Inside a robot vacuum's clear polycarbonate dust bin, this part lets a docking station suck the dirt back out. Datum: the bin's middle, the top of its front shelf, and the front wall of the sump behind the shelf. Dirt enters through a hole in the shelf, 50 mm wide, from 29 to 41 mm in front of the sump wall. A rubber flap, 52 × 16.5 mm, has to lie over this passage with its front edge 42 mm forward; its front 4.5 mm are bonded down. In emptying, the flap shuts and the dirt must travel from the sump's floor, 28.5 mm below the shelf, to the same hole. Up to 20 kPa then acts on part and flap. The bin's front wall is 43 mm forward, its lid 28 mm above the shelf. Hair and damp dust. 200,000 a year.

One hood does both jobs. It covers the hole in the shelf, runs back over the edge and turns down into the sump. It is clear PC like the bin, so it can be welded in and a blockage shows. Moulded with its cavity outside and core inside, it needs no slide. The front edges of its leg in the sump are 21.5 mm high, and if they stood upright, the two halves of the mould would rub there and soon flash. So these edges lean by 3°, which sets them 1.1 mm further back at the mouth than at the shelf. The slit beside the sump wall thus widens to 1.3 mm at the mouth, which does no harm, for it draws from the same sump.

The passage is about 9 mm deep and narrows from 52 to 36 mm in width, which leaves some 320 mm². Its mouth stops 7 mm above the sump's floor. Air enters there from three sides, through 54 × 7 = 378 mm², so the mouth is not the narrowest place. Inside corners are rounded with 0.7 mm.

The roof has a window of 48 × 10 mm, which leaves the flap a 2 mm seat at the sides and rear. Walls are 1.4 mm, but the two slanting ones, where the hood narrows, are 2 mm. The worst place is the roof behind the window: a strip 10 mm wide, spanning 52 mm, carries 0.3 N/mm and reaches about 31 MPa, half of PC's yield.

The part in CadQuery (millimetres):

```python
"""Pickup duct. Dirt comes in through the flap on its roof. The dock's suction shuts the flap and opens the valves in the sump, whose air sweeps the floor
into this duct's mouth, up to the throat and out between the rollers, which run backward.
The origin is on the ground under the robot's centre, with the front toward -Y: the shelf's top is at z = 49.6, and the sump's front wall at about y = 32."""

import cadquery as cq

DRAFT = 0.6  # degrees
FLOOR = 19.5
BIN_X = 45.0
BIN_Y = (-13.0, 78.0)
BIN_STEP = 31.0
BIN_LOW = FLOOR
BIN_HIGH = 48.0
BIN_T = 1.6
DUCT_T = 1.4
DUCT_X = 18.0
DUCT_H = 9.0
THROAT_X = 25.0
THROAT_Y = (-9.0, 3.0)

SHELF = BIN_HIGH + BIN_T
DUCT_TOP = SHELF + DUCT_H + DUCT_T

mouth = BIN_LOW + BIN_T + 7
ceiling = DUCT_TOP - DUCT_T


def pickup(grow, top):
    """The duct's plan, drawn up from the mouth and narrowing by the draft: a gabled throat joined with a straight duct."""
    x = THROAT_X + 1 + grow
    front = THROAT_Y[0] - 0.3 - grow
    back = BIN_STEP + 1.4 + DUCT_H + grow
    shoulder = 6 + grow
    ridge = shoulder + x * 6 / (THROAT_X + 1 - DUCT_X)  # the shoulders' slopes meet inside the straight duct
    throat = (
        cq.Workplane("XY", origin=(0, 0, mouth))
        .polyline([(-x, front), (x, front), (x, shoulder), (0, ridge), (-x, shoulder)])
        .close()
        .extrude(top - mouth, taper=DRAFT)
    )
    duct = (
        cq.Workplane("XY", origin=(0, (front + back) / 2, mouth))
        .rect(2 * (DUCT_X + grow), back - front)
        .extrude(top - mouth, taper=DRAFT)
    )
    return throat.union(duct)


def inside_corner(edge):
    """Whether two faces meet in a sharp hollow corner at the edge."""
    c = edge.Center()
    at_neck = 10 < c.y < 14
    if abs(c.z - ceiling) < 0.01:
        return True
    if abs(c.z - (mouth + ceiling) / 2) < 0.01:  # upright edges of the cavity
        return not at_neck
    if abs(c.z - (mouth + DUCT_TOP) / 2) < 0.01:  # upright edges of the outside
        return at_neck
    return False


body = pickup(DUCT_T, DUCT_TOP).cut(pickup(0, ceiling))
body = body.edges().filter(inside_corner).fillet(DUCT_T / 2)

# the leg's front edges lean back from BIN_STEP + 1.7 at the shelf, so that core and cavity part without rubbing
leg_back = BIN_STEP + 2.88
under_shelf = (
    cq.Workplane("XY", origin=(0, (BIN_Y[0] + leg_back) / 2, mouth - 1))
    .rect(2 * BIN_X, leg_back - BIN_Y[0])
    .extrude(SHELF - mouth + 1, taper=3)
)

flap_opening = (
    cq.Workplane("XY", origin=(0, -0.5, DUCT_TOP))
    .placeSketch(cq.Sketch().rect(2 * (THROAT_X - 1), 10).vertices().fillet(2))
    .extrude(-DUCT_T, taper=DRAFT)
)

result = body.cut(under_shelf).cut(flap_opening)
```
